Above the scanner of a round delivery robot, a half-round band closes the front of the base and carries its ultrasonic sensor. Heights count from the floor, places from the turning axis. The scanner's top is at 259 mm; a skirt ends at 260 mm with 248 mm radius, and a collar of 250 mm radius starts at 313.6 mm, with a rebate inside. A rear shell closes the other half of the base; its edge stands 2.3 mm behind the axis at 261 mm height and 2.8 mm at 313. The band hangs from a steel plate, underside at 305 mm, with M4 threads 205 mm ahead, ±75 across, and 85 ahead, ±215. The sensor's two 16 mm eyes look straight ahead at 284 mm; its ears have screw holes 226 mm ahead, ±26 across, and rest at 274 mm. Four more windows for later sensors are wanted, 38° and 77° to each side, all of about 56 × 30 mm. The scanner looks out through a slot in the skirt, whose back wall stands 72 mm ahead of the axis out to ±62 across and runs back from there at 18°. Behind that wall, in the middle from 60 mm ahead of the axis, posts and cables need free passage. Expect splashes and 1,000 pieces a year.

Injection-moulded ABS, 3 mm thick and 2.5 round the screw wells, gives the curved wall, the floor and the screw wells in one piece. The outside widens from 248 mm radius at the skirt to 250 at the collar, and a thin tongue 3 mm high goes up into the collar's rebate.

The floor lies at 261 mm, 2 mm over the scanner, and roofs the scanner's slot. Further back it is left open for posts and cables.

Four deep wells run up from the floor to the plate, so the screws go in from below and their heads are out of sight. The front pair has round holes and locates the band. The far pair, 430 mm apart, has slots 1 mm longer than wide, because shrinkage varies from batch to batch.

All five windows are alike, with edges bevelled at 40°, so that a plug can be bonded in from outside and seats itself. Slides in the mould form them. Two short posts carry the sensor's ears.

The part in CadQuery (millimetres):

```python
"""Sensor band."""

import math
import cadquery as cq

WALL = 3
DRAFT = 0.6
ROOT_R, BOSS_ROOT_R = WALL / 2, 0.8  # inside corners between walls, and round screw wells
SHRINK_SLOT = 1  # screw holes far apart are so much longer than wide, for the scatter of shrinkage
BOSS = {2.9: (6, 2.3), 4.2: (8.4, 3.3)}  # tapping screw: boss and pilot hole
CLEAR = {2.9: 3.4, 3: 3.4, 4: 4.5, 4.2: 4.5, 5: 5.5, 6: 6.6, 10: 10.5}  # clearance holes, ISO 273
BASE_R = 250
WAIST_R = 248  # draft of skirt and band
SKIRT_Z, BAND_Z, BASE_TOP = 40, 261, 313
SIDE_SEAM_Y = 4
LAP = 3  # the band's tongue under the collar, and the skirt's under the rear shell
SLOT_APEX_Y = -92
SLOT_ANGLE = 18
SLOT_FLAT, SLOT_DRAFT = 62, 1  # the slot's wall is flat behind the lidar
OVAL_W = 56
OVAL_H = 30
OVAL_Z = 284
OVAL_BEVEL = 40
OVAL_ANGLES = (-77, -38, 38, 77)
BAND_SCREWS = [(-215, -85), (215, -85), (-75, -205), (75, -205)]
SONAR_SCREWS = [(-26, -226), (26, -226)]
SONAR_EAR_Z = 274
WELL_D = 9
UPPER_Z = 305
FAR = 400


def slope(degrees):
    return math.tan(math.radians(degrees))


def polar(r, degrees):
    """A place in plan, counted from straight ahead towards +x."""
    return r * math.sin(math.radians(degrees)), -r * math.cos(math.radians(degrees))


def cones(points, z, r1, r2, length):
    """Cones that hang down from a height, r1 at the top and r2 at the bottom."""
    cone = cq.Solid.makeCone(r1, r2, length, cq.Vector(0, 0, 0), cq.Vector(0, 0, -1))
    return cq.Workplane("XY", origin=(0, 0, z)).pushPoints(points).eachpoint(lambda loc: cone.moved(loc), True)


def bosses(points, z, d, length, draft=DRAFT):
    """Drafted rounds that are d across at a height and grow downwards."""
    return cones(points, z, d / 2, d / 2 + length * slope(draft), length)


SLOT_BACK_Y = SLOT_APEX_Y + SLOT_FLAT * slope(SLOT_ANGLE)


def base_r(z):
    """The band's radius at a height."""
    return WAIST_R + (BASE_R - WAIST_R) * (z - BAND_Z) / (BASE_TOP - BAND_Z)


def turned(*points):
    """A body of revolution about z through (radius, height) points; its seam lies at the side."""
    return (
        cq.Workplane("XZ")
        .polyline([(0, points[0][1]), *points, (0, points[-1][1])])
        .close()
        .revolve(360, (0, 0, 0), (0, 1, 0))
    )


def behind_seam():
    """All that lies behind the upright seam of the base."""
    waist = SIDE_SEAM_Y - (BAND_Z - SKIRT_Z) * slope(DRAFT)
    return (
        cq.Workplane("YZ")
        .polyline([
            (waist + BAND_Z * slope(DRAFT), 0),
            (FAR, 0),
            (FAR, FAR),
            (waist + (FAR - BAND_Z) * slope(DRAFT), FAR),
            (waist, BAND_Z),
        ])
        .close()
        .extrude(FAR, both=True)
    )


def lidar_slot(grow, z):
    """The wedge that the lidar looks through."""
    side_y = SLOT_APEX_Y + grow + FAR * slope(SLOT_ANGLE)
    return (
        cq.Workplane("XY", origin=(0, 0, z - grow))
        .polyline([
            (SLOT_FLAT, SLOT_BACK_Y + grow),
            (-SLOT_FLAT, SLOT_BACK_Y + grow),
            (-FAR, side_y),
            (-FAR, -FAR),
            (FAR, -FAR),
            (FAR, side_y),
        ])
        .close()
        .extrude(FAR / 4, taper=-SLOT_DRAFT)
    )


def oval(angle):
    """A bevelled seat for a sonar or a blank, through the band's wall."""
    way = (*polar(1, angle), 0)
    inner, outer = 2 * WALL + 1, -2  # depths
    less_in, less_out = 2 * inner * slope(OVAL_BEVEL), 2 * outer * slope(OVAL_BEVEL)
    plane = cq.Plane((*polar(base_r(OVAL_Z) - inner, angle), OVAL_Z), (-way[1], way[0], 0), way)
    return (
        cq.Workplane(plane)
        .slot2D(OVAL_W + 2 - less_in, OVAL_H - less_in)
        .workplane(offset=inner - outer)
        .slot2D(OVAL_W + 2 - less_out, OVAL_H - less_out)
        .loft(ruled=True)
    )


def band_outside():
    body = turned(
        (WAIST_R, BAND_Z),
        (BASE_R, BASE_TOP),
        (BASE_R - WALL / 2 - 0.2, BASE_TOP),
        (BASE_R - WALL / 2 - 0.4, BASE_TOP + LAP),
    ).cut(behind_seam())

    # screw wells, whose floors lie one wall below the tops of their bosses
    for x, y in BAND_SCREWS[:2]:
        slot = (
            cq.Workplane(cq.Plane((x, y, UPPER_Z + 1), (1, 0, 0), (0, 0, -1)))
            .slot2D(CLEAR[4] + SHRINK_SLOT, CLEAR[4])
            .extrude(WALL + 2, taper=-DRAFT)
        )
        body = body.cut(slot)
    # the front pair locates it
    body = body.cut(cones(BAND_SCREWS[2:], UPPER_Z + WALL + 1, CLEAR[4] / 2, CLEAR[4] / 2 + 0.1, 2 * WALL + 2))
    return body.cut(bosses(BAND_SCREWS, UPPER_Z - WALL, WELL_D, UPPER_Z - BAND_Z, 1))


def band_room():
    floor_z = BAND_Z + WALL
    room = (
        turned((WAIST_R - WALL, floor_z), (BASE_R - WALL, BASE_TOP + LAP), (BASE_R - WALL + 0.1, BASE_TOP + 2 * LAP))
        .edges("<Z")
        .fillet(ROOT_R)
    )

    # behind the slot's wall the floor is open for posts and cables
    opening = turned(
        (WAIST_R - WALL - ROOT_R - 1, BAND_Z - WALL),
        (WAIST_R - WALL - ROOT_R - 0.4, BAND_Z + 2 * WALL),
    ).cut(lidar_slot(2 * WALL, BAND_Z - WALL))
    room = room.union(opening)

    room = (
        room.cut(bosses(BAND_SCREWS, UPPER_Z, WELL_D + 5, UPPER_Z - BAND_Z - 1, 1))
        .edges()
        .filter(lambda e: e.geomType() == "CIRCLE" and abs(e.Center().z - floor_z) < 0.01 and e.radius() < WELL_D)
        .fillet(BOSS_ROOT_R)
    )

    # sonar screw bosses with their pilot holes
    boss_d, pilot_d = BOSS[2.9]
    return room.cut(bosses(SONAR_SCREWS, SONAR_EAR_Z, boss_d, SONAR_EAR_Z - BAND_Z - 1)).union(
        bosses(SONAR_SCREWS, SONAR_EAR_Z, pilot_d, SONAR_EAR_Z - floor_z, -0.5)
    )


result = band_outside().cut(band_room())
for angle in (0, *OVAL_ANGLES):
    result = result.cut(oval(angle))
```
